Design the left wall, as seen from the nose, of a tracked carrier's hull, which also roofs the track beside it; 40 a year, outdoors in mud. With x outward from the mid-plane, y rearward and z up from the ground, its outer face is at x 317. The floor meets it at z 175 from y -685 to 815, nose and tail at y -843 and 885. Sloping plates join the floor's ends, at z 195 in front and 175 behind, to nose and tail at z 415. In plan the hull's corners are cut off from x 543 at y -548 to x 348 at the nose, and from x 543 at y 702 to x 430 at the tail. The track fills x 330 to 550 up to z 425, and must be covered out to a side skirt whose inner face is at x 543, held by five M6 screws at z 495, y -440 to 640. Two 50 mm square tubes pass through at z 280, y -375 and 220. A drive with an 80 mm pilot and eight M8 screws on 115 mm sits at y 707, z 270, and reacts 380 N m. Electrics are held on its cover by M6 threads at x 334, y 130, 380 and 480.

Wall, track cover and skirt support can be one sheet, which saves a weld along the whole 1.7 m fender. I cut it by laser from 3 mm S235 and bend it twice: outward at z 470, then up at x 543 into a lip that ends at z 515. The fender clears the track by 45 mm. The lip stops 20 mm short of the skirt's corners and takes five clinch nuts, so the skirt is screwed from outside. Beyond the lip the fender runs on to x 543. If it ended at x 537, where the bend begins, a gap 6 mm wide and 20 to 30 mm long would stay open at each corner, and the track would throw mud through it into the hull. A relief slot beside each end of the lip, 3 mm wide and 8 mm deep, reaches 2 mm past the bend. It is welded shut after bending and ground flush, so that the skirt lies flat.

The tube openings have 0.3 mm of play for welding, and the drive's hole 0.5 over its pilot. At 380 N m each of the eight screws carries 380 / (8 x 0.0575) = 830 N. Over 8 x 3 mm of sheet that is 34 MPa, so the wall needs no doubler for the torque. Three 6 mm holes in the fender take pressed studs. Holes for nuts and studs are drilled in a jig.

The part in FreeCAD (millimetres):

```python
"""Left tub side, as seen from the nose. Outward is -x here; y and z are as in the brief."""

from math import cos, radians, sin, tau
import FreeCAD as App
import Part
from FreeCAD import Vector

TUB = 3
NOSE_Y = -843
NOSE_HALF = 348
ROOF_Z = 631
ROOF_REAR = 465
CREASE_X, CREASE_Z, CREASE_FRONT = 543, 557, -548
TAIL_Y, TAIL_Z, TAIL_HALF = 885, 500, 430
FENDER_Z, BAND_Z = 470, 415
TUB_HALF, FLOOR_Z, FLOOR_FRONT, LIP_Z = 317, 175, -685, 195
FLOOR_REAR = 815
SKIRT_SCREWS, SKIRT_SCREW_Z, FENDER_LIP_Z = range(-440, 641, 270), 495, 515
RELIEF = (8, 3)  # depth and width of the slot beside each end of the lip; it is welded shut after bending
CROSS_TUBE, CROSS_WALL, CROSS_Y, CROSS_Z = 50, 3, (-375, 220), 280
CLINCH = {4: (5.4, 8, 6.8, 11.2), 5: (6.4, 8.7, 6.8, 11.2), 6: (8.75, 11.1, 7.8, 14.3)}  # blind clinch nuts: hole, across, thread, length
SPROCKET = (707, 270)
DRIVE_PILOT = 80
BOX_PCD = 115
BOX_BOLTS = 8
SHELF_Y = 255
SHELF_STUDS = (668, 250)
BRIDGE_Y = 480
SIDES = {"left": -1, "right": 1}  # as seen from the nose
CREASE_REAR = ROOF_REAR + (TAIL_Y - ROOF_REAR) * (ROOF_Z - CREASE_Z) / (ROOF_Z - TAIL_Z)


def polar(centre, radius, angle):
    return centre[0] + radius * cos(angle), centre[1] + radius * sin(angle)


def square(size):
    """The corners of a pattern of four holes."""
    w, h = size if isinstance(size, tuple) else (size, size)
    return [(x * w / 2, y * h / 2) for x in (-1, 1) for y in (-1, 1)]


def bolt_circle(pcd, count, start=0):
    return [polar((0, 0), pcd / 2, radians(start) + k * tau / count) for k in range(count)]


def polygon(points):
    """A flat face with the given corners."""
    corners = [Vector(*p) for p in points]
    return Part.Face(Part.makePolygon(corners + corners[:1]))


def holes(points, d, depth, axis):
    """Cutters for round holes at points: depth to each side of them along the axis."""
    return [Part.makeCylinder(d / 2, 2 * depth, Vector(*p) - axis * depth, axis) for p in points]


FRONT_CHEEK = ((NOSE_HALF, NOSE_Y), (CREASE_X, CREASE_FRONT))
REAR_CHEEK = ((CREASE_X, CREASE_REAR), (TAIL_HALF, TAIL_Y))
SHELF_STUD_AT = [(x, SHELF_Y + y) for x, y in square(SHELF_STUDS)]
BRIDGE_STUD_AT = [(side * SHELF_STUDS[0] / 2, BRIDGE_Y) for side in SIDES.values()]


def fender_studs(side):
    return [p for p in SHELF_STUD_AT + BRIDGE_STUD_AT if side * p[0] > 0]


def make_right_tub_side():
    X, Y, Z = Vector(1, 0, 0), Vector(0, 1, 0), Vector(0, 0, 1)
    inside = TUB_HALF - TUB
    wall_top = FENDER_Z - TUB  # both bends have an inside radius of TUB
    fender_start = TUB_HALF + TUB
    fender_end = CREASE_X - 2 * TUB
    lip_start = FENDER_Z + 2 * TUB
    ends = (CREASE_FRONT + 20, CREASE_REAR - 20)

    outline = [(NOSE_Y, wall_top), (NOSE_Y, BAND_Z), (FLOOR_FRONT, LIP_Z), (FLOOR_FRONT, FLOOR_Z), (FLOOR_REAR, FLOOR_Z), (TAIL_Y, BAND_Z), (TAIL_Y, wall_top)]
    wall = polygon([(inside, *p) for p in outline]).extrude(X * TUB)

    # beyond the lip and its slots the fender runs on to the skirt
    slot = CREASE_X - RELIEF[0]
    fender = [
        (fender_start, TAIL_Y), (fender_start, NOSE_Y), *FRONT_CHEEK,
        (CREASE_X, ends[0] - RELIEF[1]), (slot, ends[0] - RELIEF[1]), (slot, ends[0]), (fender_end, ends[0]),
        (fender_end, ends[1]), (slot, ends[1]), (slot, ends[1] + RELIEF[1]), (CREASE_X, ends[1] + RELIEF[1]),
        *REAR_CHEEK,
    ]
    fender = polygon([(*p, FENDER_Z) for p in fender]).extrude(Z * TUB)

    lip = Part.makeBox(TUB, ends[1] - ends[0], FENDER_LIP_Z - lip_start, Vector(CREASE_X - TUB, ends[0], lip_start))

    wall_bend = polygon([
        (inside, NOSE_Y, wall_top), (TUB_HALF, NOSE_Y, wall_top),
        (TUB_HALF, TAIL_Y, wall_top), (inside, TAIL_Y, wall_top),
    ]).revolve(Vector(fender_start, 0, wall_top), Y, 90)
    lip_bend = polygon([
        (fender_end, ends[0], FENDER_Z), (fender_end, ends[1], FENDER_Z),
        (fender_end, ends[1], FENDER_Z + TUB), (fender_end, ends[0], FENDER_Z + TUB),
    ]).revolve(Vector(fender_end, 0, lip_start), -Y, 90)

    side = wall.multiFuse([wall_bend, fender, lip_bend, lip]).removeSplitter()

    cutters = []
    size = CROSS_TUBE + 0.3
    for y in CROSS_Y:
        tube = Part.makeBox(3 * TUB, size, size, Vector(inside - TUB, y - size / 2, CROSS_Z - size / 2))
        cutters.append(tube.makeFillet(CROSS_WALL + 1, [e for e in tube.Edges if e.BoundBox.XLength > TUB]))
    cutters += holes([(TUB_HALF, *SPROCKET)], DRIVE_PILOT + 0.5, 2 * TUB, X)
    cutters += holes([(TUB_HALF, SPROCKET[0] + y, SPROCKET[1] + z) for y, z in bolt_circle(BOX_PCD, BOX_BOLTS)], 9, 2 * TUB, X)
    cutters += holes([(CREASE_X, y, SKIRT_SCREW_Z) for y in SKIRT_SCREWS], CLINCH[6][0], 2 * TUB, X)
    cutters += holes([(*p, FENDER_Z) for p in fender_studs(1)], 6, 2 * TUB, Z)
    return side.cut(cutters)


right = make_right_tub_side()

result = right.mirror(Vector(0, 0, 0), Vector(1, 0, 0))
Part.show(result)
```
